This is the fixed core of a flooded thruster motor, 450 a year, running in sea water at 4,200 rpm. From z = 0 at the face that takes a 10 mm thrust washer under 24 N, it meets a tail housing at z = 1.5 mm, 32 mm across, with an 11.6 mm bore and two M3 screws 19 mm apart that reach z = 6 mm; two plastic bushes 5.54 mm outside, one from z = 0 to 4 mm, the other from 17.75 mm up to a 9.5 mm flange that rests at z = 21 mm; and a stator of 10 mm bore from z = 7 to 20 mm. The propeller's hub, 32 mm across, spins from z = 7 mm up, the stator's three 2 mm cores leave 9.5 mm off the axis, a quarter turn from the screws, and the motor's peak torque is 0.22 N m.

The propeller only runs true if both bushes share one axis with the stator. So flange, tube and a through bore of 5.5 mm are one turned piece, and the bore is reamed in the same chucking.

The tube is 9.96 mm outside, which leaves a thin film for bonding the stator. Peak torque shears that film with 220 / 5 / (π × 10 × 13) = 0.11 MPa. A 12 mm shoulder sets the stator at 7 mm.

The flange is 4.5 mm thick, enough thread for the M3 screws, and stays 1 mm clear of the spinning hub. The pilot behind it is 11.4 mm across to centre the tail housing. After its chamfer, 10.6 mm of flat face still backs the whole thrust washer. A 5.2 mm hole passes the three cores with room for potting.

6061-T6 carries the stator's heat out to the water. It is anodised all over, fits included, because bare aluminium joined to the stainless M3 screws would corrode in sea water. Sea water calls for a hard coat of 25 µm. It grows about 12.5 µm on each face, so the bore is reamed 0.025 mm over size, the tube turned 0.025 mm under, and the M3 threads are cut with a tap 0.05 mm over size.

The model, in CadQuery:

```python
"""Motor base."""

import cadquery as cq

POD_D, PILOT_D, PILOT_H, FLANGE_TOP, STATOR_FROM, TUBE_D, TUBE_TOP, SHOULDER_D = 32, 11.4, 1.5, 6, 7, 10, 21, 12
MOUNT_PITCH, LEAD_R, LEAD_HOLE_D = 19, 9.5, 5.2    # motor mount, M3 at 19
BUSH = (4.1, 5.5, 4, 9.5, 0.75)                 # bore, outside, length, and the front one's flange across and thick
SIDES = (1, -1)
MOUNT_HOLES = [(s * MOUNT_PITCH / 2, 0) for s in SIDES]


def revolved(*points):
    """A closed outline of (radius, z), revolved about Z."""
    return cq.Workplane("XZ").polyline(points).close().revolve(360, (0, 0), (0, 1))


base = (
    revolved((0, 0), (PILOT_D / 2 - 0.4, 0), (PILOT_D / 2, 0.4), (PILOT_D / 2, PILOT_H), (POD_D / 2, PILOT_H), (POD_D / 2, FLANGE_TOP),
             (SHOULDER_D / 2, FLANGE_TOP), (SHOULDER_D / 2, STATOR_FROM), (TUBE_D / 2 - 0.02, STATOR_FROM),
             (TUBE_D / 2 - 0.02, TUBE_TOP - 0.3), (TUBE_D / 2 - 0.3, TUBE_TOP), (0, TUBE_TOP))
    .copyWorkplane(cq.Workplane("XY", origin=(0, 0, TUBE_TOP)))
    .pushPoints([(0, 0)]).hole(BUSH[1])
    .pushPoints(MOUNT_HOLES).hole(3)
    .pushPoints([(0, LEAD_R)]).hole(LEAD_HOLE_D)
)

result = base
```
